- Covers the service knobs low on the front of a benchtop plasma cleaner.
- Datum: x from the cabinet's left wall, y back from its front, z from the bench.
- Opening: x 1.5 to 204.2, up to z 141.7. The door lies flush with the front, y 0, and with the cabinet's underside, z 46.
- Steel hinge: pin along x at y 23.3, z 43.3. The door's leaf has its upper face at z 46, from y 5.3 to 23.3 and x 18 to 203.
- Motion: 91° outward and down; a push of 1.2° inward trips the latch.
- Latch: a magnet pulls with 12 N at x 110, z 126, on a strike 1 thick whose rear face is at y 3.
- Behind: knobs reach forward to y 4, up to z 105.5. A panel box begins at y 4.5; its top is at z 134 and its right side at x 200.
- 80 a year, opened only for service.

There is little depth to spare: the knobs begin 4 behind the front. A 2 mm sheet leaves 2. When the door is pushed in to trip the latch, it moves 62 × sin 1.2° = 1.3 at the top of the knobs, so 0.7 remains. A 3 mm sheet would strike them. Two millimetres also puts the strike's face at y 3.

The door is DC01, laser-cut and folded, because steel can be spot welded to the steel hinge. Powder coating comes after that weld.

The bottom edge turns in by 22 and lies on 16.7 of the hinge's leaf. The top lip is 12 deep and ends 11 in front of the pin, so it only sinks as the door opens and never rises into the cover. A 12 mm lip on the right overlaps the panel box with 1 to spare. The left edge stays flat.

The gaps are 1 on the left and 1.2 at the right and top.

The part in build123d (millimetres):

```python
"""Door."""

from build123d import *

SKIN = 1.5
SEAM = 0.5
PLINTH_Z = 46
DOOR_X = SKIN + 1
DOOR_W = 203
DOOR_T = 2
DOOR_TOP = 140.5
DOOR_LIP = 12
DOOR_SOLE = 22


def bent_section(points, t):
    """The section of a bent sheet: the points are the corners of one face, and the metal lies to their left."""
    face = [Vector(p) for p in points]
    ways = [(b - a).normalized() for a, b in zip(face, face[1:])]
    lefts = [Vector(-w.Y, w.X) for w in ways]
    other = [p + (a + b) * (t / (1 + a.dot(b))) for p, a, b in zip(face, lefts[:1] + lefts, lefts + lefts[-1:])]
    with BuildSketch() as section:
        Polygon(*face, *other[::-1], align=None)
        for p, q, a, b in zip(face[1:], other[1:], ways, ways[1:]):
            outside, inside = (p, q) if a.cross(b).Z > 0 else (q, p)
            fillet(section.vertices().sort_by_distance(inside)[0], t)
            fillet(section.vertices().sort_by_distance(outside)[0], 2 * t)
    return section.sketch


def prism(plane, sketch, span, mode=Mode.ADD):
    """Extrudes a sketch on a main plane between two values of the third coordinate."""
    way = Vector(*[abs(v) for v in plane.z_dir])
    extrude(Pos(way * span[0]) * (plane * sketch), span[1] - span[0], way, mode=mode)


def fold(plane, points, t, span):
    prism(plane, bent_section(points, t), span)


flat = (PLINTH_Z + 2 * DOOR_T, DOOR_TOP - 2 * DOOR_T)
with BuildPart() as door:
    fold(Plane.YZ, [(DOOR_LIP, DOOR_TOP), (0, DOOR_TOP), (0, PLINTH_Z), (DOOR_SOLE, PLINTH_Z)], DOOR_T, (DOOR_X, DOOR_W - 2 * DOOR_T - SEAM))
    fold(Plane.XY, [(DOOR_X, 0), (DOOR_W, 0), (DOOR_W, DOOR_LIP)], DOOR_T, (flat[0] + SEAM, flat[1] - SEAM))

result = door.part
```
